600,000 a year, six to a cabinet: this is the strip that holds five key sets in a wall key cabinet. One design serves the back, the door and both faces of a swinging panel.

It is fixed flat on sheet steel. The tightest place gives it 120 mm of length and 13 mm of depth in front of the sheet. Keys have heads 22 mm wide and hang on split rings up to 3 mm thick. Each place has a number sticker, 13 x 9 mm, above its hook, which fingers and keys should not rub off.

A set weighs 50 g, but a user may pull down on any one hook with 20 N. The cabinet hangs indoors, and people reach in without looking, so tips must not scratch.

Five hooks at 24 mm pitch give each 22 mm key head its own space, on a strip 119 x 46 mm. I make everything from one piece of 0.76 mm DC01 in a progressive die: pads embossed, hooks punched free and bent up. At 600,000 a year, separate hooks would mean three million more pieces to join. The strip is spot welded, then powder coated.

A hook is 5.2 mm wide at its root and tapers to a round 3 mm tip. Its throat is about 3.4 mm at the bottom, for a 3 mm ring, and wider at the top. At 20 N, 2 mm from the sheet's middle, the root sees 20 x 2 / 0.5 = 80 MPa. A slot 0.8 mm wide round each hook gives the punch room.

Above the hooks a band is raised by 1.2 mm. Pads of 14.5 x 10 mm sink 0.6 mm into it, which shields the stickers and keeps the pads' backs off the mounting sheet.

The part in FreeCAD (millimetres):

```python
"""Hook strip."""

import FreeCAD as App
import Part
from FreeCAD import Vector

T, BEND_R = 0.76, 0.8
STRIP_L, STRIP_H, BAND_RISE, HOOKS, HOOK_PITCH = 119, 46, 1.2, 5, 24
STRIP_LINE = [(0, T / 2), (22.3, T / 2), (24.3, T / 2 + BAND_RISE), (41.7, T / 2 + BAND_RISE), (43.7, T / 2), (STRIP_H, T / 2)]
PAD, PAD_Y, PAD_DEPTH = (14.5, 10, 1.5), 33, 0.6
HOOK_W, HOOK_TIP_W, HOOK_ROOT, HOOK_SHANK, HOOK_FLAT_TOP, HOOK_GAP = 5.2, 3, 2.1, 6.5, 19.5, 0.8
HOOK_LINE, HOOK_R = [(0, T / 2), (3.6, T / 2), (5, 4.5), (17.2, 5.4)], 1.2  # takes a split ring 3.2 thick


def folded(line, t, r, width):
    """Sheet of that width along x, bent along a middle line in y and z."""
    points = [Vector(0, y, z) for y, z in line]
    steps = [(b - a).normalize() for a, b in zip(points, points[1:])]
    normals = [Vector(0, -d.z, d.y) for d in steps]
    offsets = [
        (a + b) * (t / 2 / (1 + a.dot(b)))
        for a, b in zip(normals[:1] + normals, normals + normals[-1:])
    ]
    left = [p + o for p, o in zip(points, offsets)]
    right = [p - o for p, o in zip(points, offsets)]
    profile = Part.Face(Part.makePolygon(left + right[::-1] + left[:1]))
    sheet = profile.translated(Vector(-width / 2, 0, 0)).extrude(Vector(width, 0, 0))
    # inside radius r, outside radius r + t at each bend
    for i in range(1, len(line) - 1):
        turns_left = normals[i - 1].cross(normals[i]).x > 0
        inner, outer = (left[i], right[i]) if turns_left else (right[i], left[i])
        for p, radius in ((inner, r), (outer, r + t)):
            corner = min(sheet.Edges, key=lambda e: e.CenterOfMass.distanceToPoint(p))
            sheet = sheet.makeFillet(radius, [corner])
    return sheet


def hook_outline(top, gap=0):
    """A hook from its root to its round tip at top, or the slot that leaves a gap round it."""
    r, half = HOOK_TIP_W / 2 + gap, HOOK_W / 2 + gap
    shank, centre = HOOK_SHANK + top - HOOK_LINE[-1][0], top - HOOK_TIP_W / 2
    sides = Part.makePolygon([
        Vector(r, centre, 0),
        Vector(half, shank, 0),
        Vector(half, HOOK_ROOT, 0),
        Vector(-half, HOOK_ROOT, 0),
        Vector(-half, shank, 0),
        Vector(-r, centre, 0),
    ])
    tip = Part.Arc(Vector(-r, centre, 0), Vector(0, centre + r, 0), Vector(r, centre, 0))
    return Part.Face(Part.Wire(sides.Edges + [tip.toShape()]))


def row(part):
    """One copy of the part for each hook."""
    return [
        part.translated(Vector((i - (HOOKS - 1) / 2) * HOOK_PITCH, 0, 0))
        for i in range(HOOKS)
    ]


hook = folded(HOOK_LINE, T, HOOK_R, HOOK_W).common(
    hook_outline(HOOK_LINE[-1][0]).extrude(Vector(0, 0, 10))
)

# the pad flares at 45 degrees up to z = 0, then runs straight for half the sheet
pad_l, pad_w, pad_h = PAD[0] + 2 * PAD_DEPTH, PAD[1] + 2 * PAD_DEPTH, PAD_DEPTH + T / 2
pad = Part.makeBox(pad_l, pad_w, pad_h, Vector(-pad_l / 2, -pad_w / 2, -PAD_DEPTH))
uprights = [e for e in pad.Edges if e.BoundBox.ZLength > pad_h / 2]
pad = pad.makeFillet(PAD[2] + PAD_DEPTH, uprights)
bottom = min(pad.Faces, key=lambda f: f.CenterOfMass.z)
pad = pad.makeChamfer(PAD_DEPTH, bottom.Edges)

slot = hook_outline(HOOK_FLAT_TOP, HOOK_GAP).extrude(Vector(0, 0, T))
strip = (
    folded(STRIP_LINE, T, BEND_R, STRIP_L)
    .cut(row(slot))
    .fuse(row(hook))
    .fuse(row(pad.translated(Vector(0, PAD_Y, BAND_RISE))))
    .cut(row(pad.translated(Vector(0, PAD_Y, BAND_RISE + T))))
    .removeSplitter()
)

result = strip
Part.show(result)
```
